- Body of a 7:1 planetary servo gearbox; it also provides the fixed ring gear. Distances run from the machine's mounting face, plus toward the output.
- Machine: 90 mm pilot hole, eight M5 on a 109 circle, seat for a 118 flange.
- Two taper roller bearings, outer rings 80 × 14, thick faces at −0.5 and −21.5, toward each other.
- Output seal 80 × 7, outer face at +24.
- Sun of 15 teeth. Three planets on a 21.12 radius, from −19 to −3: 37 teeth, normal module 0.8, 20°, left-hand helix 10°, 31.0 over tips.
- Rear cover against the end at −43: 79.97 spigot with O-ring, twelve M3 screws on an 86 circle. Four, 90° apart and in line with M5 holes, hold the cover alone; eight, 45° apart and midway between M5 holes, hold the adapter too.
- Motor adapter: 92 mm sleeve, reaching to −24.3.
- Ring torque 120 N m; front bearing 9.1 kN; both double in a stop.
- Chips and coolant outside. 1,500 a year.

A ratio of 7 with a 15-tooth sun needs 90 ring teeth. I cut them straight into the housing, because a separate ring would add a fit between teeth and bearing seats.

It is turned from tempered 42CrMo4 hollow bar, and the teeth are skived in the same chucking. They stay tempered, so no quench distorts them, and the seats are then ground true to them. A 74.5 mm relief, 2.5 mm long at each end of the teeth, lets the tool run out.

Both 79.98 mm bearing seats run on to the ends of the housing, so the same ground bores take the output seal and the cover's spigot. The pilot leaves a 5 mm wall round the front bearing, which is why the body is steel. The flange is 8 mm thick.

The rear end is a 91.98 mm spigot for the adapter. Its 6 mm wall leaves 1.5 mm either side of the M3 threads. Nickel plating protects the outside.

The model, in CadQuery:

```python
"""Housing. Flange, pilot, ring gear and both main bearing seats in one piece. The seats run on to take the output seal and the cover.

The solid stands with its rear end on z = 0 and its output end up; the mounting face is at z = 43.
Names that end in _Z are heights above the motor's face, which lies 55 below the rear end.
"""

import math
import cadquery as cq

EDGE = 0.3
LEAD_IN = 0.5
SEAT_FIT = 0.02  # comes off both: tight at the bearings' outer rings (N6), free at the spigot for the adapter (g5)
PITCH = {3: 0.5, 4: 0.7, 6: 1, 8: 1.25, 14: 1.5}  # metric threads; M14 is the fine one
CLEARANCE = {3: 3.4, 5: 5.5, 6: 6.6}
DRILL_POINT = 140
SHOULDER_FILLET = 0.8
UNDERCUT_W, UNDERCUT_DEPTH = 1, 0.2  # run-out of the wheel at a ground shoulder
NECK_D = 95
SEAM_Z = 74
SLEEVE_BORE = 92
FLANGE_D, FLANGE_Z, FLANGE_T = 118, 90, 8
FLANGE_CIRCLE, FLANGE_HOLES, FLANGE_BOLT = 109, 8, 5
MOUNT_Z = FLANGE_Z + FLANGE_T
PILOT_D, PILOT_L = 90, 12
NOSE_D, NOSE_Z = 89.4, 122
HOUSING_Z, HOUSING_SPIGOT_D = 55, SLEEVE_BORE - SEAT_FIT
CUP_SHOULDER_D = 74.5
MODULE, PRESSURE_ANGLE, HELIX = 0.8, 20, 10
SUN_TEETH = 15
PLANET_TEETH = 37
RING_TEETH = 90
SHIFT = 0.4  # in modules; it goes on to the sun and comes off the planets
SUN_D, PLANET_D, RING_D = (MODULE * teeth / math.cos(math.radians(HELIX)) for teeth in (SUN_TEETH, PLANET_TEETH, RING_TEETH))
PLANET_TIP_D = PLANET_D + 2 * MODULE * (1 - SHIFT)
ORBIT_R = (SUN_D + PLANET_D) / 2
RING_TIP_D, RING_ROOT_D = 70.6, 2 * ORBIT_R + PLANET_TIP_D + MODULE / 2
CUT_ANGLE = math.atan(math.tan(math.radians(PRESSURE_ANGLE)) / math.cos(math.radians(HELIX)))
RUN_ANGLE = math.acos((RING_D - PLANET_D) / 2 / ORBIT_R * math.cos(CUT_ANGLE))
RING_SHIFT = -SHIFT + (math.tan(RUN_ANGLE) - RUN_ANGLE - math.tan(CUT_ANGLE) + CUT_ANGLE) * (RING_TEETH - PLANET_TEETH) / 2 / math.tan(math.radians(PRESSURE_ANGLE))
THINNING = 0.004
GEAR_Z, GEAR_W = 79, 16
RING_CROWN = 0.002
MAIN_BEARING = (55, 80, 17)
REAR_CUP_Z, FRONT_CUP_Z = 76.5, 97.5  # the shoulders either side of the ring teeth
MAIN_BORE = MAIN_BEARING[1] - SEAT_FIT
O_LEAD_IN_D, O_LEAD_IN_L = 80.9, 0.6
SCREW_CIRCLE, SCREW_THREAD, SCREW_THREAD_DEPTH = 86, 3, 7.5  # both sets of screws go into the housing
COVER_SCREWS = 4
ADAPTER_SCREWS = 8
ADAPTER_SCREW_ANGLE = 180 / ADAPTER_SCREWS


def outline(base, *corners):
    """A turned outline as (diameter, height over base). A corner is (diameter, height), with its chamfer as a third size."""
    points = []
    for k, (d, z, *chamfer_size) in enumerate(corners):
        if not chamfer_size:
            points.append((d, z - base))
            continue
        for other in (corners[k - 1], corners[k + 1]):
            share = chamfer_size[0] / math.hypot((other[0] - d) / 2, other[1] - z)
            points.append((d + (other[0] - d) * share, z + (other[1] - z) * share - base))
    return points


def turned(points):
    """The solid of revolution about z, from its half section as (diameter, height)."""
    return cq.Workplane("XZ").polyline([(d / 2, z) for d, z in points]).close().revolve(360, (0, 0, 0), (0, 1, 0))


def polar(r, angle):
    return r * math.cos(math.radians(angle)), r * math.sin(math.radians(angle))


def drill_depth(thread, depth):
    """Depth of the tap drill's full diameter under a blind thread."""
    return depth + 2 * PITCH[thread]


def tapped_hole(thread, depth, countersink=EDGE):
    """The room of a blind thread that goes down from z = 0: countersink, thread, tap drill and its point."""
    core, bottom = thread - PITCH[thread], drill_depth(thread, depth)
    point = core / 2 / math.tan(math.radians(DRILL_POINT / 2))
    return turned([(0, 0), (thread + 2 * countersink, 0), (thread, -countersink), (thread, -depth), (core, -depth), (core, -bottom),
                   (0, -bottom - point)]).val()


def half_tooth(module, teeth, r, helix, shift):
    """Half the angle that an outer involute tooth spans at radius r, square to the axis."""
    slant, flank = math.cos(math.radians(helix)), math.tan(math.radians(PRESSURE_ANGLE))
    pressure = math.atan(flank / slant)
    roll = math.acos(min(1, module * teeth / 2 / slant * math.cos(pressure) / r))
    return math.degrees((math.pi / 2 + 2 * shift * flank) / teeth + math.tan(pressure) - pressure - math.tan(roll) + roll)


def gap_section(flank, root_r):
    """A tooth gap about +x, from the points of one flank, which begin at the round root."""
    other = [(x, -y) for x, y in flank]
    return (
        cq.Workplane("XY")
        .moveTo(*other[0])
        .spline(other[1:], includeCurrent=True)
        .lineTo(*flank[-1])
        .spline(flank[-2::-1], includeCurrent=True)
        .threePointArc((root_r, 0), other[0])
        .close()
        .val()
    )


def twisted(section_at, pitch_d, helix, width):
    """Carries a tooth gap along its helix from z = 0 to width, and a little past both ends."""
    twist = math.degrees(math.tan(math.radians(helix)) / (pitch_d / 2))
    steps = 2 + int(abs(twist) * width / 10)
    heights = [-EDGE + (width + 2 * EDGE) * k / steps for k in range(steps + 1)]
    sections = [section_at(z).moved(cq.Location(cq.Vector(0, 0, z), cq.Vector(0, 0, 1), twist * z)) for z in heights]
    return cq.Solid.makeLoft(sections)


def crowned(crown, z):
    """What comes off each flank of planet or ring at this height in its teeth."""
    return crown * (2 * z / GEAR_W - 1) ** 2


def ring_flank(easing=0):
    """The involute of one gap of the ring gear, from the round root to inside the tips."""
    start, end = RING_ROOT_D / 2 - MODULE / 4, RING_TIP_D / 2 - 0.1
    radii = [start + (end - start) * k / 4 for k in range(5)]
    return [polar(r, half_tooth(MODULE, RING_TEETH, r, HELIX, RING_SHIFT) + math.degrees((THINNING + 2 * easing) / RING_D)) for r in radii]


def ring_gap():
    """One gap of the ring gear. At z = 0 it lies on +x."""
    return twisted(lambda z: gap_section(ring_flank(crowned(RING_CROWN, z)), RING_ROOT_D / 2), RING_D, -HELIX, GEAR_W)


HOUSING_SECTION = outline(
    HOUSING_Z,
    (O_LEAD_IN_D, HOUSING_Z), (HOUSING_SPIGOT_D, HOUSING_Z, LEAD_IN), (HOUSING_SPIGOT_D, SEAM_Z), (NECK_D, SEAM_Z, EDGE),
    (NECK_D, FLANGE_Z), (FLANGE_D, FLANGE_Z, EDGE), (FLANGE_D, MOUNT_Z, LEAD_IN), (PILOT_D, MOUNT_Z),
    (PILOT_D, MOUNT_Z + PILOT_L - (PILOT_D - NOSE_D) / 2), (NOSE_D, MOUNT_Z + PILOT_L), (NOSE_D, NOSE_Z, LEAD_IN),
    (MAIN_BORE, NOSE_Z, LEAD_IN), (MAIN_BORE, FRONT_CUP_Z), (CUP_SHOULDER_D, FRONT_CUP_Z), (CUP_SHOULDER_D, GEAR_Z + GEAR_W),
    (RING_TIP_D, GEAR_Z + GEAR_W, LEAD_IN), (RING_TIP_D, GEAR_Z, LEAD_IN), (CUP_SHOULDER_D, GEAR_Z),
    (CUP_SHOULDER_D, REAR_CUP_Z), (MAIN_BORE, REAR_CUP_Z), (MAIN_BORE, HOUSING_Z + O_LEAD_IN_L))


def undercut(d, shoulder, seat_side, inside=False):
    """The groove at a ground shoulder; seat_side is 1 if the seat lies above it, -1 if below."""
    return d + 2 * UNDERCUT_DEPTH * (1 if inside else -1), d, shoulder + min(0, seat_side * UNDERCUT_W), UNDERCUT_W


PILOT_UNDERCUT = undercut(PILOT_D, MOUNT_Z - HOUSING_Z, 1)
SLEEVE_UNDERCUT = undercut(HOUSING_SPIGOT_D, SEAM_Z - HOUSING_Z, -1)
FRONT_BORE_UNDERCUT = undercut(MAIN_BORE, FRONT_CUP_Z - HOUSING_Z, 1, inside=True)
REAR_BORE_UNDERCUT = undercut(MAIN_BORE, REAR_CUP_Z - HOUSING_Z, -1, inside=True)


def groove_ring(floor_d, mouth_d, z, width):
    beyond = mouth_d + math.copysign(1, mouth_d - floor_d)
    return turned([(floor_d, z), (beyond, z), (beyond, z + width), (floor_d, z + width)])


def from_below(z=0):
    """A face at height z that looks toward the motor."""
    return cq.Plane(origin=(0, 0, z), xDir=(1, 0, 0), normal=(0, 0, -1))


gap = ring_gap()
rear_thread = tapped_hole(SCREW_THREAD, SCREW_THREAD_DEPTH)

housing = turned(HOUSING_SECTION)
housing = (
    housing.edges("%CIRCLE")
    .filter(lambda e: abs(e.radius() - NECK_D / 2) < 1e-3 and abs(e.Center().z - (FLANGE_Z - HOUSING_Z)) < 1e-3)
    .fillet(SHOULDER_FILLET)
)
for groove in (PILOT_UNDERCUT, SLEEVE_UNDERCUT, FRONT_BORE_UNDERCUT, REAR_BORE_UNDERCUT):
    housing = housing.cut(groove_ring(*groove))
for face in (cq.Plane.XY((0, 0, MOUNT_Z - HOUSING_Z)), from_below(FLANGE_Z - HOUSING_Z)):
    housing = (
        housing.copyWorkplane(cq.Workplane(face))
        .polarArray(FLANGE_CIRCLE / 2, 0, 360, FLANGE_HOLES)
        .cskHole(CLEARANCE[FLANGE_BOLT], CLEARANCE[FLANGE_BOLT] + 2 * EDGE, 90, FLANGE_T / 2)
    )
for count, angle in ((COVER_SCREWS, 0), (ADAPTER_SCREWS, ADAPTER_SCREW_ANGLE)):
    housing = housing.cut(
        cq.Workplane(from_below())
        .polarArray(SCREW_CIRCLE / 2, angle, 360, count)
        .eachpoint(lambda loc: rear_thread.moved(loc), True)
    )
housing = housing.cut(
    cq.Workplane("XY", origin=(0, 0, GEAR_Z - HOUSING_Z))
    .polarArray(0, 0, 360, RING_TEETH)
    .eachpoint(lambda loc: gap.moved(loc), True)
)

result = housing
```
